Background: the visible upper layer of a carrying handle on a window cleaning robot. Datum: the robot's middle on the glass; Y along the handle, Z away from the glass, in mm.

Requirements:
- The handle is pulled with 110 N along its length when someone tears the robot off the pane.
- A webbing 1.5 thick lies under this layer, and the two must act as one.
- Eyelets with 5.7 barrels and 9 rims hold both layers at X ±7, Y 60.5 and X ±7, Y -75.
- End caps, 29.6 wide inside, cover the ends. Their mouths are at Y 54.5 and -68; the lower one closes in a half round at Y -88.4. Inside them the top face lies at Z 70.2.
- A button column of 14.6 diameter stands at Y 73.5.
- Fingers need 15 between webbing and the roof at Z 67.5.
- The lower cap slides outward by 6.5 for packing, and the handle should then lie nearly flat.

A soft layer that must arch for the hand and flatten for the carton suits leather, 1.5 mm thick. It is cut with all its holes on a steel-rule die, then shaped over a form.

At 29 mm wide it slips into the caps with 0.3 mm at each side. The arch rises 18.5 mm, which leaves 18.2 mm under the webbing. Along the arch the strap is 6.6 mm longer than its span, so the cap's 6.5 mm of travel lets it down almost flat.

The weakest section is at the eyelets: 110 N on (29 - 2 x 5.7) x 1.5 mm is 4.2 MPa even if the webbing carried nothing. Two rows of 39 stitch holes, 12 mm from the middle at 3.3 mm pitch, join the layers along the arch and end before the eyelets.

The upper end is square, with an open notch 15.4 mm wide round the button column. The lower end is round, like its cap.

The model, in FreeCAD:

```python
"""Strap."""

import math
import FreeCAD as App
import Part
from FreeCAD import Vector

HALF = 108
UPPER_MOUTH = 54.5
LOWER_MOUTH = -68
UPPER_BOSSES = [(-7, 60.5), (7, 60.5)]
LOWER_BOSSES = [(-7, -75), (7, -75)]
STRAP_W = 29
LEATHER_T = 1.5
STRAP_Z = 70.2
STRAP_RISE = 18.5
ARCH_R, FOOT_R, ARCH_ANGLE = 67, 33, 24  # in the middle of the leather
STRAP_TOP_END, STRAP_LOW_END, STRAP_HOLE, STRAP_NOTCH = 78, -87.9, 5.7, 15.4
STITCH_X, STITCH_D, STITCH_PITCH, STITCHES = 12, 1.5, 3.3, 39
BUTTON_Y = 73.5


ARCH_Y = (UPPER_MOUTH + LOWER_MOUTH) / 2
ARCH_SLOPE = (STRAP_RISE - (ARCH_R + FOOT_R) * (1 - math.cos(math.radians(ARCH_ANGLE)))) / math.sin(math.radians(ARCH_ANGLE))


def arch_point(along, depth=0):
    """y, z and tilt of the strap, so far along the middle of the leather from the crest and so deep under it."""
    turn, far = math.radians(ARCH_ANGLE), abs(along)
    crest, slope = min(far / ARCH_R, turn), min(max(far - ARCH_R * turn, 0), ARCH_SLOPE)
    rest = max(far - ARCH_R * turn - ARCH_SLOPE, 0)
    tilt = crest - min(rest / FOOT_R, turn)
    run = ARCH_R * math.sin(crest) + slope * math.cos(turn) + FOOT_R * (math.sin(crest) - math.sin(tilt)) + max(rest - FOOT_R * turn, 0)
    drop = ARCH_R * (1 - math.cos(crest)) + slope * math.sin(turn) + FOOT_R * (math.cos(tilt) - math.cos(crest))
    side = math.copysign(1, along)
    return ARCH_Y + side * (run - depth * math.sin(tilt)), STRAP_Z - LEATHER_T / 2 + STRAP_RISE - drop - depth * math.cos(tilt), -side * math.degrees(tilt)


STITCH_PLACES = [(k - (STITCHES - 1) / 2) * STITCH_PITCH for k in range(STITCHES)]


def strap_outline():
    # the strap as seen from the front
    w, n = STRAP_W / 2, STRAP_NOTCH / 2
    middle = STRAP_LOW_END + w
    notch = Part.Arc(Vector(-n, BUTTON_Y, 0), Vector(0, BUTTON_Y - n, 0), Vector(n, BUTTON_Y, 0))
    low_end = Part.Arc(Vector(w, middle, 0), Vector(0, STRAP_LOW_END, 0), Vector(-w, middle, 0))
    left = Part.makePolygon([Vector(-w, middle, 0), Vector(-w, STRAP_TOP_END, 0), Vector(-n, STRAP_TOP_END, 0), Vector(-n, BUTTON_Y, 0)])
    right = Part.makePolygon([Vector(n, BUTTON_Y, 0), Vector(n, STRAP_TOP_END, 0), Vector(w, STRAP_TOP_END, 0), Vector(w, middle, 0)])
    return Part.Face(Part.Wire(left.Edges + [notch.toShape()] + right.Edges + [low_end.toShape()]))


def strap_layer(depth, thickness):
    turn = math.radians(ARCH_ANGLE)
    crest, slope, foot = ARCH_R * turn, ARCH_R * turn + ARCH_SLOPE, (ARCH_R + FOOT_R) * turn + ARCH_SLOPE

    def at(along, under):
        y, z, _ = arch_point(along, under)
        return Vector(-STRAP_W, y, z)

    edges = []
    for under in (depth, depth + thickness):
        edges.append(Part.Arc(at(-crest, under), at(0, under), at(crest, under)).toShape())
        for side in (-1, 1):
            edges.append(Part.makeLine(at(side * crest, under), at(side * slope, under)))
            edges.append(Part.Arc(at(side * slope, under), at(side * (slope + foot) / 2, under), at(side * foot, under)).toShape())
            edges.append(Part.makeLine(at(side * foot, under), at(side * HALF, under)))
    for side in (-1, 1):
        edges.append(Part.makeLine(at(side * HALF, depth), at(side * HALF, depth + thickness)))
    profile = Part.Face(Part.Wire(Part.sortEdges(edges)[0]))
    layer = profile.extrude(Vector(2 * STRAP_W, 0, 0))
    return layer.common(strap_outline().extrude(Vector(0, 0, STRAP_Z + 2 * STRAP_RISE)))


strap = strap_layer(-LEATHER_T / 2, LEATHER_T)

holes = [Part.makeCylinder(STRAP_HOLE / 2, STRAP_Z + 2 * STRAP_RISE, Vector(x, y, 0)) for x, y in UPPER_BOSSES + LOWER_BOSSES]
for x in (-STITCH_X, STITCH_X):
    for y, z, tilt in map(arch_point, STITCH_PLACES):
        axis = App.Rotation(Vector(1, 0, 0), tilt).multVec(Vector(0, 0, 1))
        holes.append(Part.makeCylinder(STITCH_D / 2, 2 * LEATHER_T, Vector(x, y, z) - axis * LEATHER_T, axis))

result = strap.cut(holes)
Part.show(result)
```
